A lifting suit's lumbar support hangs on two round frame tubes. On each tube, two of these parts face each other and hold the support's crossbar to it. That makes four a suit, 400 a year.

The datum is the tube's axis.
- Tube: 16 mm outside, 1.5 mm wall, painted, straight for at least 100 mm here.
- Crossbar: flat, its face 11 mm from the axis, at least 28 mm wide along the tube.
- Two M4 bolts cross the tube's direction, 12.5 mm to each side of the axis, and pull with 3 kN each.
- Load: up to 175 N on each tube as the wearer lifts, in changing directions.
- It must not slip along or round the tube, and must fit tubes at both ends of their tolerance.
- Sweat and knocks.

Since two identical parts close round the tube, each is a half clamp with a half-round 16 mm seat. It stops 0.75 mm short of the tube's middle. The pair keeps a 1.5 mm gap, and the bolts squeeze the tube whatever its exact size.

The two bolts press with 6 kN. At a friction of 0.15 on both halves that holds 1,800 N along the tube, ten times the 175 N load.

Each half is 34 mm wide, which leaves 2.25 mm of metal on both sides of the 4.5 mm bolt holes. It is 10.25 mm high, from 0.75 mm off the tube's axis to the crossbar's face at 11 mm, with 3 mm over the tube. Along the tube's axis, the length of 26 mm stays within the crossbar's width.

The section is the same from end to end, so it is milled on end from 6061-T6 bar, faced to length and cross-drilled. The long edges get 0.4 mm chamfers, which spare the tube's paint.

The part in FreeCAD (millimetres):

```python
"""Tube saddle."""

import FreeCAD as App
import Part
from FreeCAD import Vector

TUBE_D = 16
SLIT = 1.5  # of the clamps
SADDLE = (26, 34, 11)
SADDLE_SCREWS = [(0, -12.5), (0, 12.5)]
EDGE = 0.4
CLEAR = {3: 3.4, 4: 4.5}

length, width, height = SADDLE
half = Part.makeBox(length, width, height - SLIT / 2, Vector(-length / 2, -width / 2, SLIT / 2))

tube = Part.makeCylinder(TUBE_D / 2, 2 * length, Vector(0, 0, -length))
half = half.cut(tube.rotated(Vector(0, 0, 0), Vector(0, 1, 0), 90))

# all edges that run the full length along X
long_edges = [e for e in half.Edges if e.BoundBox.XLength > length / 2]
half = half.makeChamfer(EDGE, long_edges)

for x, y in SADDLE_SCREWS:
    half = half.cut(Part.makeCylinder(CLEAR[4] / 2, height + 1, Vector(x, y, 0)))

result = half
Part.show(result)
```
